A small belt-driven shaft in a robot's wrist is located endwise by the flange of its outer ball bearing. I need the piece that traps that flange and also carries the shaft's lip seal.

Datum is the floor of a round recess in the aluminium carrier, Ø31 and 3.5 mm deep. The bearing's flange, Ø18 and 1.1 mm thick, lies in a step of Ø18.3, flush with that floor. Outside it the floor is solid metal, 4 mm thick. A reducer's wave generator turns 1.5 mm behind the floor. The seal is 10 x 14 x 3 mm and runs on a Ø10 sleeve. A pulley turns 0.5 mm above the recess, so nothing may stand out of it.

Thrust on the shaft is about 33 N, in both directions. Outside there is belt dust, inside grease. One per robot, 600 a year.

With only 3.5 mm of depth, clamp, seal seat and screws must share one thin disc. It fills the recess: 31 mm across with 0.02 mm of play, and 3.5 mm thick.

The bore is 14 mm for the seal, which is pressed in flush with the outside. That leaves a ring 2 mm wide over the bearing's flange, ample for 33 N.

Three M3 x 6 button screws on a 23 mm circle hold it. Their holes clear the flange's step, and their heads, 1.65 mm high, sink into counterbores 1.7 mm deep, clear of the pulley. Only 1.8 mm remains under each head, so I use C45 steel. The screws end 0.2 mm behind the floor, 1.3 mm short of the wave generator, so longer ones must not go in. Thread locker keeps the grease from creeping out along their threads.

It is turned from bar. Rim, bore and clamping face are cut in one chucking, which keeps the seal centred on the shaft and the face square to it. The screw holes follow on the mill.

The part in build123d (millimetres):

```python
"""Bearing cap. The floor of the recess lies at z = 50, and z points outward."""

import math
from collections import namedtuple
from build123d import *

LEAD_IN = 0.5
SLIP = 0.02  # comes off a pilot or journal that slides into its bore
PITCH = {3: 0.5, 4: 0.7, 5: 0.8, 6: 1, 8: 1.25, 12: 1}  # by thread size
CLEARANCE = {3: 3.4, 4: 4.5, 5: 5.5, 6: 6.6, 10: 11}
Turned = namedtuple("Turned", "start outside inside")
BEARING_END = 50
SHAFT_SEAL_END = 53.5
BEARING_CAP_D = 31
BEARING_CAP_CIRCLE = 23
BEARING_CAP_SINK = 1.7
BEARING_CAP = Turned(BEARING_END, [(BEARING_CAP_D - SLIP, SHAFT_SEAL_END)], [(14, SHAFT_SEAL_END)])  # its seal is pressed in flush
UP = (0, 0, 1)


def polar(radius, angle, centre=(0, 0)):
    return centre[0] + radius * math.cos(math.radians(angle)), centre[1] + radius * math.sin(math.radians(angle))


def ring(diameter, count, first=0, centre=(0, 0)):
    return [polar(diameter / 2, first + 360 * k / count, centre) for k in range(count)]


def at_z(z, spots=((0, 0),)):
    return [Vector(s[0], s[1], z) for s in spots]


def facing(point, up):
    """The plane through a point that looks along up."""
    up = Vector(up).normalized()
    across = Vector(0, 1, 0) if abs(up.X) > 0.99 else Vector(1, 0, 0)
    return Plane(point, across - up * across.dot(up), up)


def cut_away(*bodies):
    add(list(bodies), mode=Mode.SUBTRACT)


def lathe_line(start, steps, inside=False):
    """The points (radius, z) along the steps of a turned piece, with a lead-in on each outer corner."""
    way, points = -1 if inside else 1, []
    for k, (diameter, end) in enumerate(steps):
        radius, begin = diameter / 2, steps[k - 1][1] if k else start
        for z, other, inward in ((begin, k - 1, 1), (end, k + 1, -1)):
            drop = way * (radius - steps[other][0] / 2) if 0 <= other < len(steps) else radius
            size = LEAD_IN if diameter > 20 and end - begin > 2 else 0.3
            broken = drop > size + 0.2 and radius > 0
            points += [(radius - way * size, z), (radius, z + inward * size)][::inward] if broken else [(radius, z)]
    return points


def turned(piece):
    bore = lathe_line(piece.start, piece.inside or [(0, piece.outside[-1][1])], inside=True)
    if piece.inside and not piece.inside[0][0]:
        bore = [(0, piece.start)] + bore[1:]
    with BuildPart() as body:
        with BuildSketch(Plane.XZ):
            Polygon(*lathe_line(piece.start, piece.outside), *bore[::-1], align=None)
        revolve(axis=Axis.Z)
    return body.part


Cut = namedtuple("Cut", "kind name up spots size depth cored fit walls through", defaults=(0, False, False, 0))


def bored(name, up, spots, diameter, depth, cored=0, fit=False):
    """A round seat with a flat floor; one that fits is H7 and has a lead-in."""
    return Cut("bore", name, up, spots, diameter, depth, cored, fit)


def drilled(name, up, spots, diameter, depth):
    return Cut("drill", name, up, spots, diameter, depth)


def tap_drill(cut):
    """Diameter and depth of the hole under a thread or reamer."""
    if cut.kind == "ream":
        return cut.size - 0.2, max(cut.depth, cut.through) + 1
    return {8: 6.8}.get(cut.size, cut.size - PITCH[cut.size]), cut.depth + 2.5 * PITCH[cut.size]


def cutter(cut):
    """What one feature takes away, with its mouth at the origin."""
    with BuildPart() as tool:
        if cut.kind == "face":
            Box(*cut.size, cut.depth + 1, align=(Align.CENTER, Align.CENTER, Align.MIN))
        elif cut.kind == "slot":
            width, travel = cut.size[0], facing((0, 0, 0), cut.up).to_local_coords(cut.size[1])
            with BuildSketch():
                SlotCenterToCenter(travel.length, width, rotation=math.degrees(math.atan2(travel.Y, travel.X)))
            extrude(amount=-cut.depth)
        else:
            radius = cut.size / 2
            side = [(radius + LEAD_IN, 0), (radius, -LEAD_IN)] if cut.fit else [(radius, 0)]
            side.append((radius, -cut.depth))
            if cut.kind in ("tap", "ream"):
                core, deep = tap_drill(cut)
                side += [(core / 2, -cut.depth), (core / 2, -deep)]
            point = 0 if cut.kind in ("bore", "lead") else side[-1][0] / math.tan(math.radians(59))
            with BuildSketch(Plane.XZ):
                Polygon((0, 0), (0, side[-1][1] - point), *side[::-1], align=None)
            revolve(axis=Axis.Z)
    return tool.part


def machine(cuts):
    """Cuts the features from the part that is being built."""
    for cut in cuts:
        tool = cutter(cut)
        cut_away(*(facing(spot, cut.up).location * tool for spot in cut.spots))


BEARING_CAP_SCREWS = ring(BEARING_CAP_CIRCLE, 3, 60)


def bearing_cap_cuts():
    seat = SHAFT_SEAL_END - BEARING_CAP_SINK
    return [bored("screw heads", UP, at_z(SHAFT_SEAL_END, BEARING_CAP_SCREWS), 6, BEARING_CAP_SINK),
            drilled("screws", UP, at_z(seat, BEARING_CAP_SCREWS), CLEARANCE[3], seat - BEARING_END + 0.5)]


piece = BEARING_CAP
cuts = bearing_cap_cuts()

with BuildPart() as part:
    add(turned(piece))
    machine(cuts)

result = part.part
```
